This piece closes a folding quadcopter arm from below, and stands on the floor as one of four legs. Datum: the upright pivot axis and the joint plane with the arm's upper half.

- Pivot post 3.3 mm; a fixed cheek 2.2 mm below the plane; the floor 20.3 mm below.
- Motor axis at 20 mm. The motor is 7 mm across, its lower end 10.35 mm below the plane. It needs air, and must not be pushed out when a propeller is pressed on. Its two 0.5 mm leads leave at the lower end, and run up beside it, along the arm just above the plane, and round the post.
- The upper half has 1.2 mm pins at 6.5 and 12 mm, reaching 1.0 mm down, and a strap beyond the motor: a bar 0.8 to 2.0 mm below the plane, its inner face 4.75 mm from the motor axis, 3.3 mm clear between its legs. Its sleeve, which keeps the leads off the post, is 4.4 mm across and ends 0.5 mm above the plane.
- A fixed spring with a round nose of 1.5 mm radius pushes toward the pivot with 2 N when its centre is 4.85 mm from the axis. It stands 122.5° from the arm's direction when open, and after 115° of folding must hold the arm again. Fixed stops end the swing both ways; the folded arm lies with this part's flank against one, 4.8 to 6.5 mm from the axis and 0.9 to 2.2 mm below the plane. Motor torque is 0.9 mN·m.
- 800,000 a year; 1 m falls.

The leg, motor cup and detent go into one ABS moulding that pulls straight down.

A tube 9.3 mm across with 1 mm walls surrounds the motor, then steps to 5.4 mm and to a 2.8 mm peg on the floor. Four ribs inside end 0.15 mm below the motor, so pressing on a propeller seats it there. Three slots about 1.5 mm wide let air through.

The eye has a 3.45 mm bore and 3.8 mm radius, with two notches 115° apart. In each, the spring's nose sits 4.85 mm from the axis and touches only one flank, inclined at 36°. It therefore turns the arm onto its stop with 2 x 4.85 x tan 36° = 7.0 mN·m, nearly eight times the motor's torque. Above the lead-in at their lower end, the notches leave 1.4 mm of wall to the bore.

The pins press into sockets with four crush ribs. A barb 2.7 mm wide passes between the strap's legs and catches 0.3 mm over its bar.

The part in FreeCAD (millimetres):

```python
"""Arm bottom."""

import math
import FreeCAD as App
import Part
from FreeCAD import Vector

WALL = 1.1
THIN_WALL = 1.05
POD_WALL = 1
INSIDE_R = 0.4
SEAM_Z = 20.3
ARM_LENGTH = 20
FOLD = 115
FORK_Z0 = 18.1
POST_D = 3.3
JOURNAL_PLAY = 0.15
END_PLAY = 0.05
LEAF_T = 0.3
LEAF_R = 1.2
DETENT_LIFT, DETENT_PRELOAD, DETENT_FLANK, DETENT_SPARE = 0.45, 0.5, 36, 0.3
BEAM_W = 6
BEAM_Z0 = FORK_Z0 + END_PLAY
BEAM_EDGE = 0.25
EYE_R = 3.8
SLEEVE_R = 2.2
SLEEVE_Z = SEAM_Z + 0.5
POD_R = 9.3 / 2  # the least wall that fills round the motor
POD_DRAFT = 0.5
CAP_Z = 27.7
CUP_Z, STEP_D, STEP_Z, FOOT_D = 6.3, 5.4, 3.8, 2.8
DUCT_W, DUCT_REACH = 4.5, 5.3
SLOT_W, SLOT_TOP, SLOT_ANGLE = 1.5, 14.7, 112
STIRRUP_W = 5.6
BARB_Z = 19.5
BARB_CATCH = 0.3
STIRRUP_LEG = 1.15
ARM_PINS = (6.5, 12)
ARM_PIN_D = 1.2
CRUSH_R = 0.3
PIN_SQUEEZE = 0.1
SEAT_PLAY = 0.15
MOTOR_L = 16
END_PLATE = 0.7
MOTOR_Z = CAP_Z - THIN_WALL
FIT = 0.1


def tan(degrees):
    return math.tan(math.radians(degrees))


def polar(radius, degrees):
    return radius * math.cos(math.radians(degrees)), radius * math.sin(math.radians(degrees))


NOSE_R = LEAF_R + LEAF_T
NOSE_SEAT = EYE_R + NOSE_R - DETENT_LIFT  # from the pivot to the centre of the leaf's nose, in a notch
NOTCH_ANGLE = 180 - FOLD / 2


def outline(arcs, z):
    """A level wire of arcs (x, y, radius, start angle, end angle), joined by straight lines."""
    runs = []
    for x, y, radius, start, end in arcs:
        runs.append([Vector(x, y, z) + Vector(*polar(radius, angle), 0) for angle in (start, (start + end) / 2, end)])
    edges = []
    for run, following in zip(runs, runs[1:] + runs[:1]):
        edges.append(Part.Arc(*run).toShape())
        if run[2].distanceToPoint(following[0]) > 1e-6:
            edges.append(Part.LineSegment(run[2], following[0]).toShape())
    return Part.Wire(edges)


def drafted(arcs, z, taper):
    """An outline drawn out from the seam to the height z, with sides that lean in by taper."""
    lean = abs(z - SEAM_Z) * tan(taper)
    # hollow corners run clockwise, and grow
    leaned = [(x, y, r - math.copysign(lean, end - start), start, end) for x, y, r, start, end in arcs]
    return Part.makeLoft([outline(arcs, SEAM_Z), outline(leaned, z)], True, True)


def block(x0, x1, y0, y1, z0, z1):
    return Part.makeBox(x1 - x0, y1 - y0, abs(z1 - z0), Vector(x0, y0, min(z0, z1)))


def pin(x, y, d, z0, z1, taper=0):
    """A round pin of diameter d at z0, which narrows by taper toward z1."""
    height, base = abs(z1 - z0), Vector(x, y, min(z0, z1))
    if not taper:
        return Part.makeCylinder(d / 2, height, base)
    end = d / 2 - height * tan(taper)
    if z1 > z0:
        return Part.makeCone(d / 2, end, height, base)
    return Part.makeCone(end, d / 2, height, base)


def ribbed_bore(x, d, squeeze, ribs, z0, z1):
    """A bore that clears a shaft of diameter d, with ribs that the shaft crushes, and a lead-in at z0."""
    bore = pin(x, 0, d + squeeze, z0, z1)
    for i in range(ribs):
        dx, dy = polar((d - squeeze) / 2 + CRUSH_R, (180 + 360 * i) / ribs)
        bore = bore.cut(pin(x + dx, dy, 2 * CRUSH_R, z0, z1))
    return bore.fuse(pin(x, 0, d + 0.3, z0, z0 + math.copysign(0.5, z1 - z0), 30))


def floor_edges(part):
    low = min(e.CenterOfMass.z for e in part.Edges)
    return [e for e in part.Edges if e.CenterOfMass.z < low + 0.01]


def eased(part, radius=INSIDE_R):
    """A part or a room with its floor's edges rounded."""
    return part.makeFillet(radius, floor_edges(part))


def beam():
    """Half of the beam and its eye, from the seam down."""
    sections = []
    for z in (SEAM_Z, BEAM_Z0):
        lean = (SEAM_Z - z) * tan(1)
        x0, x1, y = lean, ARM_LENGTH - 2.5 - lean, BEAM_W / 2 - lean
        sections.append(Part.makePolygon([Vector(x0, -y, z), Vector(x1, -y, z), Vector(x1, y, z), Vector(x0, y, z), Vector(x0, -y, z)]))
    half = Part.makeLoft(sections, True, True)
    half = half.fuse(pin(0, 0, 2 * EYE_R, SEAM_Z, BEAM_Z0, 1)).removeSplitter()
    return half.makeChamfer(BEAM_EDGE, floor_edges(half))


def beam_room(start, z):
    half = BEAM_W / 2 - THIN_WALL
    return block(start, ARM_LENGTH - 2.5 - POD_WALL, -half, half, SEAM_Z, z)


def pod():
    """The motor's tube, with the duct of its leads on the inner side."""
    corner, hollow = 0.7, 0.5
    x, y = ARM_LENGTH - DUCT_REACH + corner, DUCT_W / 2 - corner
    hollow_y = DUCT_W / 2 + hollow
    angle = math.degrees(math.asin(hollow_y / (POD_R + hollow)))
    hollow_x = ARM_LENGTH - polar(POD_R + hollow, angle)[0]
    return drafted([
        (ARM_LENGTH, 0, POD_R, angle - 180, 180 - angle),
        (hollow_x, hollow_y, hollow, -angle, -90),
        (x, y, corner, 90, 180),
        (x, -y, corner, 180, 270),
        (hollow_x, -hollow_y, hollow, 90, angle),
    ], CUP_Z, POD_DRAFT)


def pod_room():
    corner, floor = 0.3, CUP_Z + THIN_WALL
    x0 = ARM_LENGTH - DUCT_REACH + POD_WALL + corner
    x1 = ARM_LENGTH + POD_WALL - corner
    y = DUCT_W / 2 - POD_WALL - corner
    duct = drafted([
        (x1, -y, corner, 270, 360),
        (x1, y, corner, 0, 90),
        (x0, y, corner, 90, 180),
        (x0, -y, corner, 180, 270),
    ], floor, POD_DRAFT)
    return pin(ARM_LENGTH, 0, 2 * (POD_R - POD_WALL), SEAM_Z, floor, POD_DRAFT).fuse(duct)


def arm_bottom_room():
    return pod_room().multiFuse([
        eased(beam_room(POST_D / 2 + WALL + FIT, BEAM_Z0 + THIN_WALL)),
        eased(pin(ARM_LENGTH, 0, STEP_D - 2 * POD_WALL, CUP_Z + THIN_WALL, STEP_Z + THIN_WALL, 2)),
    ]).removeSplitter()


def foot():
    step = eased(pin(ARM_LENGTH, 0, STEP_D, CUP_Z, STEP_Z, 2), 0.6)
    return step.fuse(eased(pin(ARM_LENGTH, 0, FOOT_D, STEP_Z, 0, 1), 1))


def turned(shape, angle):
    return shape.rotated(Vector(0, 0, 0), Vector(0, 0, 1), angle)


def on_pod(shape, angle):
    """A shape drawn round the z axis, turned and moved to the pod's axis."""
    return turned(shape, angle).translated(Vector(ARM_LENGTH, 0, 0))


def pod_slots():
    x = POD_R - POD_WALL - 0.4
    low = (SLOT_W + 0.2) / 2
    top = low - (SLOT_TOP - STEP_Z) / tan(89.3)
    profile = Part.makePolygon([Vector(x, -low, STEP_Z), Vector(x, low, STEP_Z), Vector(x, top, SLOT_TOP), Vector(x, -top, SLOT_TOP), Vector(x, -low, STEP_Z)])
    slot = Part.Face(profile).extrude(Vector(2, 0, 0))
    slot = slot.makeFillet(0.5, [e for e in slot.Edges if e.CenterOfMass.z > SLOT_TOP - 0.01 and e.BoundBox.XLength > 1])
    return [on_pod(slot, angle) for angle in (0, SLOT_ANGLE, -SLOT_ANGLE)]


def detent_notch():
    """On +x. With the arm on its stop, the leaf's nose bears on the flank at +y and is clear of the other; a cone below leads it in when the arm is fitted."""
    (x, y), floor, rim = polar(NOSE_R, 180 - DETENT_FLANK), NOSE_SEAT - NOSE_R - 0.2, EYE_R + 0.5
    flank = [(r, y + (r - NOSE_SEAT - x) / tan(DETENT_FLANK)) for r in (rim, floor)]
    corners = flank + [(r, -v - 2 * DETENT_SPARE) for r, v in flank[::-1]]
    profile = Part.makePolygon([Vector(r, v, BEAM_Z0) for r, v in corners + corners[:1]])
    notch = Part.Face(profile).extrude(Vector(0, 0, SEAM_Z - BEAM_Z0))
    return notch.fuse(pin(NOSE_SEAT, 0, 2 * (NOSE_R + DETENT_PRELOAD), BEAM_Z0, BEAM_Z0 + 0.8, 38))


def make_arm_bottom():
    """The lower half of the beam with the motor's cup and the foot; the pivot is the z axis, the floor is z = 0, and the joint plane is z = 20.3."""
    seat = MOTOR_Z - MOTOR_L - END_PLATE - SEAT_PLAY
    arm = eased(pod(), 0.4).multiFuse([
        foot(),
        beam(),
        block(ARM_LENGTH + POD_R - 0.7, ARM_LENGTH + POD_R + FIT + BARB_CATCH, STIRRUP_LEG - STIRRUP_W / 2 + 0.3, STIRRUP_W / 2 - STIRRUP_LEG - 0.3, BARB_Z + FIT, SEAM_Z),
    ]).removeSplitter()
    arm = arm.cut(arm_bottom_room())

    added = []
    for angle in (SLOT_ANGLE / 2, -SLOT_ANGLE / 2, 90 + SLOT_ANGLE / 2 - 5, -90 - SLOT_ANGLE / 2 + 5):  # seat of the end plate
        added.append(on_pod(block(2.4, POD_R - 0.6, -THIN_WALL / 2, THIN_WALL / 2, CUP_Z + THIN_WALL, seat), angle))
    for u in ARM_PINS:
        added.append(block(u - ARM_PIN_D / 2 - WALL, u + ARM_PIN_D / 2 + WALL, POD_WALL - BEAM_W / 2, BEAM_W / 2 - POD_WALL, BEAM_Z0 + THIN_WALL, SEAM_Z))
    added.append(pin(0, 0, 2 * SLEEVE_R, SEAM_Z, SLEEVE_Z - FIT / 2))  # the sleeve's lower half
    arm = arm.multiFuse(added).removeSplitter()

    notch = detent_notch()
    cuts = pod_slots()
    cuts += [ribbed_bore(u, ARM_PIN_D, PIN_SQUEEZE, 4, SEAM_Z, BEAM_Z0 + THIN_WALL) for u in ARM_PINS]
    cuts += [
        pin(0, 0, POST_D + JOURNAL_PLAY, BEAM_Z0, SLEEVE_Z),
        pin(0, 0, POST_D + JOURNAL_PLAY + 0.5, BEAM_Z0, BEAM_Z0 + 0.3, 45),
        turned(notch, NOTCH_ANGLE),
        turned(notch.mirror(Vector(0, 0, 0), Vector(0, 1, 0)), -NOTCH_ANGLE),
    ]
    for tool in cuts:
        arm = arm.cut(tool)
    return arm.removeSplitter()


result = make_arm_bottom()
Part.show(result)
```
